Behind the motor of a robot joint, a fixed part must carry two magnetic read heads and steady the tail of a turning cable tube.

- Tube: 15 mm steel, in a 15 × 24 × 5 ball bearing. The bearing's rear face must be flush with the rear head's seat, since it sets that head's air gap.
- Read heads: one on each side, seats 6 mm apart. Seen from its own side, each has M2 screws at 24 mm radius, at 125° and 245°.
- Supports: three M3 standoffs on a 64 mm circle at 0°, 120° and 240°, in front. Those behind have 8 mm studs that must reach at least 3.5 mm into the front ones.
- Leads pass at 32.5 mm radius, at 16°, 171°, 189° and 342°.
- The tube, not the standoffs, decides where the centre lies.
- 20 a year.

The part is flat with one precise bore, so I laser-cut the outline from 6 mm 6061-T6 and mill the rest. A 36 mm round middle with three 9 mm arms reaches the standoffs and leaves the leads free to pass between. The inner corners have 4.5 mm radii.

The bearing's seat is 24.01 mm and 5 mm deep from the back, so the bearing lies flush there. A 22 mm hole continues through and leaves a shoulder.

Outside 56 mm diameter the plate is milled to 4 mm. The 8 mm studs then reach 4 mm into the front standoffs; through the full 6 mm they would find only 2 mm.

The standoff holes are 3.4 mm, so the plate can settle round the bearing before it is clamped. Two of the arms each carry a pair of M2 threads, one for the front head and one for the rear, which is the same head turned over.

CAD program (FreeCAD, mm):

```python
"""Large encoder plate."""

import FreeCAD as App
import Part
from FreeCAD import Vector
from math import asin, cos, degrees, hypot, radians, sin


def polar(radius, angle, z=0.0):
    return Vector(radius * cos(radians(angle)), radius * sin(radians(angle)), z)


class Pattern:
    """Holes evenly spaced on a pitch circle."""

    def __init__(self, circle, count, start):
        self.circle, self.count, self.start = circle, count, start

    @property
    def angles(self):
        return [self.start + k * 360 / self.count for k in range(self.count)]

    def at(self, z=0.0):
        return [polar(self.circle / 2, angle, z) for angle in self.angles]


M3_CLEAR = 3.4
LEAD_IN = 0.5
PRESS = 0.02
COLUMNS = Pattern(64, 3, 0)                     # steel standoffs under encoder plate, board and cable holder
PLATE_THICK, PLATE_PAD, PLATE_STEP, PLATE_ARM, PLATE_BOSS, PLATE_FILLET = 6, 4, 56, 9, 6, 4.5          # the encoder plate
HEAD_SCREWS = [polar(24, angle) for angle in (125, 245)]
HEAD_SCREW = (2, 6)
BOARD_D = 70
TAIL_BEARING = (15, 24, 5)


def drill(part, places, d, depth):
    return part.cut([Part.makeCylinder(d / 2, depth, place) for place in places])


def ring(bore, outer, height):
    """A plain ring that stands on z = 0."""
    return Part.makeCylinder(outer / 2, height).cut(Part.makeCylinder(bore / 2, height))


def bore_lead_in(part, place, d):
    """Chamfers the mouth of a milled bore."""
    return part.cut(Part.makeCone(d / 2 + LEAD_IN, d / 2, LEAD_IN, place))


def encoder_plate_outline():
    boss, tip = TAIL_BEARING[1] / 2 + PLATE_BOSS, BOARD_D / 2
    # half the angle that an arm spans at the boss and at its tip
    at_boss = degrees(asin(PLATE_ARM / 2 / boss))
    at_tip = degrees(asin(PLATE_ARM / 2 / tip))
    pitch = 360 / COLUMNS.count
    edges = []
    for angle in COLUMNS.angles:
        root_1, root_2 = polar(boss, angle - at_boss), polar(boss, angle + at_boss)
        tip_1, tip_2 = polar(tip, angle - at_tip), polar(tip, angle + at_tip)
        next_root = polar(boss, angle + pitch - at_boss)
        edges += [
            Part.LineSegment(root_1, tip_1).toShape(),
            Part.Arc(tip_1, polar(tip, angle), tip_2).toShape(),
            Part.LineSegment(tip_2, root_2).toShape(),
            Part.Arc(root_2, polar(boss, angle + pitch / 2), next_root).toShape(),
        ]
    return Part.Face(Part.Wire(edges))


HEAD_HOLES = [Vector(p.x, side * p.y, 0) for p in HEAD_SCREWS for side in (1, -1)]
ORIGIN = Vector(0, 0, 0)

_, seat, width = TAIL_BEARING
part = encoder_plate_outline().extrude(Vector(0, 0, PLATE_THICK))

# upright edges where the arms meet the boss
roots = [e for e in part.Edges
         if abs(e.CenterOfMass.z - PLATE_THICK / 2) < 0.01
         and hypot(e.CenterOfMass.x, e.CenterOfMass.y) < PLATE_STEP / 2]
part = part.makeFillet(PLATE_FILLET, roots)

# the ring is turned so that its seam lies between two arms
step = ring(PLATE_STEP, 2 * BOARD_D, PLATE_THICK - PLATE_PAD)
step.rotate(ORIGIN, Vector(0, 0, 1), 180 / COLUMNS.count)
part = part.cut(step)

part = drill(part, [ORIGIN], seat + PRESS / 2, width)
part = drill(part, [ORIGIN], seat - 2, PLATE_THICK)
part = bore_lead_in(part, ORIGIN, seat + PRESS / 2)
part = drill(part, COLUMNS.at(), M3_CLEAR, PLATE_THICK)
part = drill(part, HEAD_HOLES, HEAD_SCREW[0], PLATE_THICK)

result = part.removeSplitter()
Part.show(result)
```
